The cart's 7 mm mains cord is wound by hand in a round recess in its cover. Please design what it is wound on.

Datum: the centre of the recess at the level of the outer skin. The recess is 30 mm deep with a flat floor 174 mm across, widens to 220 mm at the skin, and nothing may stand proud of the skin. The skin is slightly domed: carried on over the recess, it would lie 2 mm deeper at (-76, 44) than at the datum. The floor has three 4 mm holes on a 38 mm radius at 30, 150 and 270 degrees, for 3.5 mm tapping screws from behind. A cord grip stands on the floor at (58, 34), 18 mm across and 18 mm high, and must stay clear. So must its outlet, which reaches 24 mm from the grip's centre toward 150 degrees, 11 mm above the floor, and tapers from 13 to 10 mm across. Staff wear gloves and must get their fingers behind the cord. It will be wiped down daily. Yearly need: 40.

A flange, a hollow drum and screw bosses in one piece would need a mould with cores. For 40 a year I sinter it in PA12 and paint it to match the cover.

The flange is 176 mm across and 6 mm thick, 2 mm below the datum, with a 3 mm radius on its rim. Three round bites reach in to 60 mm from the centre, so gloved fingers get behind the cord, and the three lobes between them keep it in. A lobe lies over the cord grip and clears it by 4 mm.

The flange is flat and the skin is domed, so with its centre flush, the lobe at 150 degrees would stand almost 2 mm proud. That is why the whole flange lies 2 mm deeper. That still leaves 4 mm over the grip, and 22 mm for three turns, which take 21 mm.

The drum is 96 mm across. That leaves 10 mm to the grip's body, and 22 mm between flange and floor, so three turns lie side by side. The tip of the grip's outlet is only 6 mm from the drum, and the 7 mm cord can't slip in between grip and drum anyway, as the lobe leaves too little room over the grip. So the first turn starts at the outlet, and each turn comes back round the outside of grip and outlet; the lobe reaches 12 mm past the grip, and still keeps the cord in. The drum has a 4 mm wall and is open at the back. Three 14 mm bosses inside it take the screws in 2.7 mm pilot holes, 14 mm deep.

CAD program (build123d, mm):

```python
"""Cord hub."""

import math
from build123d import *

UP, DOWN = (Align.CENTER, Align.CENTER, Align.MIN), (Align.CENTER, Align.CENTER, Align.MAX)


def sin(degrees):
    return math.sin(math.radians(degrees))


def cos(degrees):
    return math.cos(math.radians(degrees))


STORE_DEEP = 30
HUB_D = 176
HUB_SINK = 2  # the skin is domed, and lies so much deeper at the 150 degree lobe
DRUM_D = 96
HUB_SCREWS = [(38 * cos(a), 38 * sin(a)) for a in (30, 150, 270)]

with BuildPart() as hub:
    with BuildSketch(Plane.XY.offset(-HUB_SINK)):
        Circle(HUB_D / 2)
        with PolarLocations(HUB_D / 2 + 24, 3, start_angle=90):
            Circle(52, mode=Mode.SUBTRACT)
        fillet(vertices(), 6)
    extrude(amount=-6)
    fillet(hub.edges().group_by(Axis.Z)[-1], 3)
    with Locations((0, 0, -HUB_SINK - 5)):
        Cylinder(DRUM_D / 2, STORE_DEEP - HUB_SINK - 5, align=DOWN)
        Cylinder(DRUM_D / 2 - 4, STORE_DEEP, align=DOWN, mode=Mode.SUBTRACT)
        with Locations(*HUB_SCREWS):
            Cylinder(7, STORE_DEEP - HUB_SINK - 5, align=DOWN)
    with Locations(*[(*p, -STORE_DEEP) for p in HUB_SCREWS]):
        Cylinder(1.35, 14, align=UP, mode=Mode.SUBTRACT)

result = hub.part
```
